- Holds a plastic can, with a small reflector in it, in front of a large dish antenna.
- Can: polycarbonate tube 400 mm outside, 3 mm wall, bonded to this part at its lower end. Datum: the can's axis and lower edge.
- Four struts, 14 mm tubes closed at their lower ends, come from below and are welded on 212 mm from the axis, 90° apart.
- Can and reflector weigh 2.2 kg. Launch gives 5 g along the axis and 1.5 g across: 110 N and 32 N.
- It stands in the dish's beam, so whatever it covers is lost to the signal.
- Sunlight and vacuum.
- One a year.

Shade and welding pull against each other here: the ring should be narrow, but four 14 mm tubes must land on it. Those tubes cover 205 to 219 mm from the axis. A ring from 202 to 225 mm gives each one 3 mm of metal on the inside and 6 mm on the outside, and no more.

It is laser-cut from 6 mm 6061-T6 plate. The 404 mm bore leaves a 2 mm bond line round the can. Six millimetres of height gives π x 400 x 6 = 7,500 mm² of bond, so 110 N is about 0.015 MPa. Load does not set the thickness, and shade hardly does: it lies along the beam, and the ring's width casts the shadow. Six millimetres is there to take the struts' welds.

The struts are welded first and the plastic can is bonded in afterwards, away from the heat.

Orbit sets the bond line. Polycarbonate shrinks about 0.000045 per kelvin more than aluminium, so 100 K of cooling in the Earth's shadow draws the can 200 x 100 x 0.000045 = 0.9 mm inward all round, and 0.2 mm of glue cannot stretch that far. The glue is therefore a 2 mm layer of space-grade silicone, of a grade that stays soft in that cold: it stretches by 0.9 / 2 = 45%. Spacers 2 mm thick centre the can until the silicone has set, and then come out.

The ring shuts the struts' upper ends. Without vents, hot air would blow through the last weld, and what stays inside would leak out slowly in vacuum. So each strut has a 4 mm hole through the ring, 212 mm from the axis.

The part in OpenSCAD (millimetres):

```openscad
// Can ring.

$fn = 360;

SOFT_BOND = 4;  // soft silicone, on the diameter; the plastic can shrinks more than the ring
STRUT_R = 212;  // from the axis to the middle of each strut's upper end
CAN_D = 400;

outer = CAN_D + 50;
inner = CAN_D + SOFT_BOND;
t = 6;
d = 4;  // vents the struts, which stand at 45 degrees to x and y

linear_extrude(t)
    difference() {
        circle(d = outer);
        circle(d = inner);
        for (a = [45 : 90 : 315])
            rotate(a) translate([STRUT_R, 0]) circle(d = d);
    }
```
